- A pair of these holds an electronics cabinet above a truck's body, one at each side. The cabinet also carries a navigation sensor, so sway matters.
- Datum: the front M10 thread in the body's side plate. A second thread lies 90 behind it and 2 lower.
- Top: a welded pad, its underside 534 above the datum, from 83 in front to 80 behind.
- Inward: a lid swings up to within 2 mm of the side plate's outer face, so nothing may stand inside that face here.
- Below: a hatch begins 131 under the datum.
- Load on each: 30 kg of cabinet, and 150 N from someone leaning on it, from any side.
- Make 400 a year.

The lid leaves no room inward, so the upright is a flat plate on the body's outer face. It is laser-cut from 8 mm S235.

Fore and aft, a plate about 140 wide is far stiffer than it needs to be. Sideways decides the thickness. With the cabinet holding the top square, 150 N moves it about 1.5 mm over the 534 of height. At 5 mm thick it would move four times as far and upset the sensor.

The top sits further forward than the bolts, so the plate leans forward on its way up. Large radii, 60 to 200, carry the edges round without notches. It widens at the top to the full 163 of the pad, for a long weld.

The foot runs 101 below the front bolt and clears the hatch. Two 11 mm holes take the M10 bolts, with play to set the cabinet level.

The model, in CadQuery:

```python
"""Upright.

y runs toward the truck's rear and z up from the floor. The datum, the front thread, is at y = 468, z = 758; x = 0 is the middle of the plate's thickness.
"""

import cadquery as cq

CLEAR = {3: 3.4, 4: 4.5, 5: 5.5, 6: 6.6, 8: 9, 10: 11, 12: 13.5, 16: 17.5}  # ISO 273 medium
UPRIGHT_T = 8
UPRIGHT_SCREWS = [(468, 758), (558, 756)]
CABINET_LOW = 1300


def outline(*corners):
    """A flat shape through corners (u, v), or (u, v, radius) where it is rounded."""
    points = [c[:2] for c in corners]
    flat = cq.Sketch().polygon(points + points[:1])
    for u, v, r in (c for c in corners if len(c) == 3):
        flat = flat.reset().vertices(cq.selectors.NearestToPointSelector((u, v, 0))).fillet(r)
    return flat.reset()


top = CABINET_LOW - UPRIGHT_T
profile = (
    outline((448, 657, 4), (570, 657, 4), (580, 780, 60), (564, 990, 200), (548, top), (385, top), (385, 1100, 60), (424, 980, 100), (440, 800, 200))
    .push(UPRIGHT_SCREWS)
    .circle(CLEAR[10] / 2, mode="s")
    .reset()
)

result = cq.Workplane("YZ").workplane(offset=-UPRIGHT_T / 2).placeSketch(profile).extrude(UPRIGHT_T)
```
